- Rear wall of a painting robot's electronics box. It carries the fittings and lets air in and out.
- Origin: middle of the box, at the base's top. x is positive to the left, seen from outside. The wall has 207 mm of height.
- Frame posts take M5 screws at (0, 188), (±241.3, 188) and (±259.3, 29).
- It must also hold the side walls' ends. Their outer faces are 536.2 mm apart, with M5 threads behind them 15.9 mm forward of the posts' rear faces, at heights 44 and 164.
- Fan, 80 mm: centre (-130, 122), M4 on a 71.5 mm square. Air outlet: (110, 122). An 84 mm filter mat covers each from outside.
- Switch: (150, 52), M4 at ±24 mm, knob 40 mm.
- Paint inlet: (205, 142), M4 at x ±10 mm.
- Paint mist, washing. 25 a year.

The side walls need holding at their ends, so this wall turns the corner. A 30 mm return at each end lies over a side wall, and two screws go through both into the post. The returns also stiffen the sheet.

It is 1.9 mm 5052, which bends at a 2 mm inside radius without cracking. Laser cutting makes every opening in the flat, and powder coat stands up to washing.

Height is 205.5 mm, which leaves 1.5 mm of the space free. The M5 holes are 6 mm, to take up the error of the bends.

The wall is 541 mm wide outside, so the returns are 537.2 mm apart inside, which gives 0.5 mm at each end. At 540 mm they would be 536.2 mm apart, just what the side walls measure outside, and the coat or a tight bend would keep the wall from going on. The holes in its face are set out from the middle.

Fan and outlet each have seven slots of 58 x 6 mm at 10 mm pitch, about 2,400 mm² in all. The 4 mm bars between them support the filter mat, which covers the whole field. The knob has a 42 mm hole, 1 mm clear all round.

The model, in CadQuery:

```python
"""Rear wall, built from the edge of one return: x runs toward its outer face, y is 270.5 less the brief's x, and z is the brief's height plus 298."""

import cadquery as cq

BASE_H = 298
BOX_W = 540
BOX_L = 720
WALL_T, WALL_R, WALL_RETURN = 1.9, 2, 30
WALL_W = BOX_W + 1  # outside; the returns clear the side walls by 0.5 at each end
ARM_PLATE_Z = 505
WALL_Z0, WALL_Z1 = BASE_H + 1, ARM_PLATE_Z - 0.5
PILLAR_W = 31.75
PILLAR_X = BOX_W / 2 - 2 * WALL_T - PILLAR_W / 2
PILLAR_Y = BOX_L / 2 - WALL_T - PILLAR_W / 2
SCREW_OFFSET, UPPER_SCREW_Z, LOWER_SCREW_Z = 9, 486, 327
SIDE_SCREW_Z = (342, 462)
FAN_X, FAN_Z, FAN_HOLES, VENT_X = -130, 420, 71.5, 110
MAIN_SWITCH, SWITCH_HOLES, KNOB_D, PAINT_INLET = (150, 350), 24, 40, (205, 440)  # on the rear wall
M4_CLEARANCE = 4.5


def corners(x, y):
    return [(x, y), (-x, y), (-x, -y), (x, -y)]


def shifted(points, x, y):
    return [(u + x, v + y) for u, v in points]


END_WALL_SCREWS = [(0, UPPER_SCREW_Z)] + [(way * x, z) for way in (1, -1) for x, z in ((PILLAR_X - SCREW_OFFSET, UPPER_SCREW_Z), (PILLAR_X + SCREW_OFFSET, LOWER_SCREW_Z))]
FAN_SCREWS = shifted(corners(FAN_HOLES / 2, FAN_HOLES / 2), FAN_X, FAN_Z)
INLET_HOLES = [(0, -10), (0, 10)]
INLET_SCREWS = shifted([(v, u) for u, v in INLET_HOLES], *PAINT_INLET)
SWITCH_SCREWS = shifted(corners(SWITCH_HOLES, SWITCH_HOLES), *MAIN_SWITCH)


def across(points):
    return [(WALL_W / 2 - x, z) for x, z in points]


def face_holes(d, points):
    """Cutters through the wall's face."""
    return (
        cq.Workplane("YZ", origin=(WALL_RETURN - WALL_T, 0, 0))
        .pushPoints(across(points))
        .circle(d / 2)
        .extrude(WALL_T)
    )


# folded sheet: the face and its two returns
inside = (
    cq.Workplane("XY", origin=(0, WALL_T, WALL_Z0))
    .box(WALL_RETURN - WALL_T, WALL_W - 2 * WALL_T, WALL_Z1 - WALL_Z0, centered=False)
    .edges(">X and |Z")
    .fillet(WALL_R)
)
part = (
    cq.Workplane("XY", origin=(0, 0, WALL_Z0))
    .box(WALL_RETURN, WALL_W, WALL_Z1 - WALL_Z0, centered=False)
    .edges(">X and |Z")
    .fillet(WALL_R + WALL_T)
    .cut(inside)
)

# screws into the pillars, through the face and through both returns
side_holes = (
    cq.Workplane("XZ")
    .pushPoints([(WALL_RETURN - BOX_L / 2 + PILLAR_Y, z) for z in SIDE_SCREW_Z])
    .circle(6 / 2)
    .extrude(-WALL_W)
)
part = part.cut(face_holes(6, END_WALL_SCREWS)).cut(side_holes)

# fan and vent slots
slot = (
    cq.Workplane("XY", origin=(WALL_RETURN, 0, 0))
    .box(2 * WALL_T, 58, 6)
    .edges("|X")
    .fillet(2.9)
)
for y, z in across([(x, FAN_Z + 10 * k) for x in (FAN_X, VENT_X) for k in range(-3, 4)]):
    part = part.cut(slot.translate((0, y, z)))

# fan, paint inlet and main switch
part = part.cut(face_holes(M4_CLEARANCE, FAN_SCREWS + INLET_SCREWS + SWITCH_SCREWS))
part = part.cut(face_holes(KNOB_D + 2, [MAIN_SWITCH]))

result = part
```
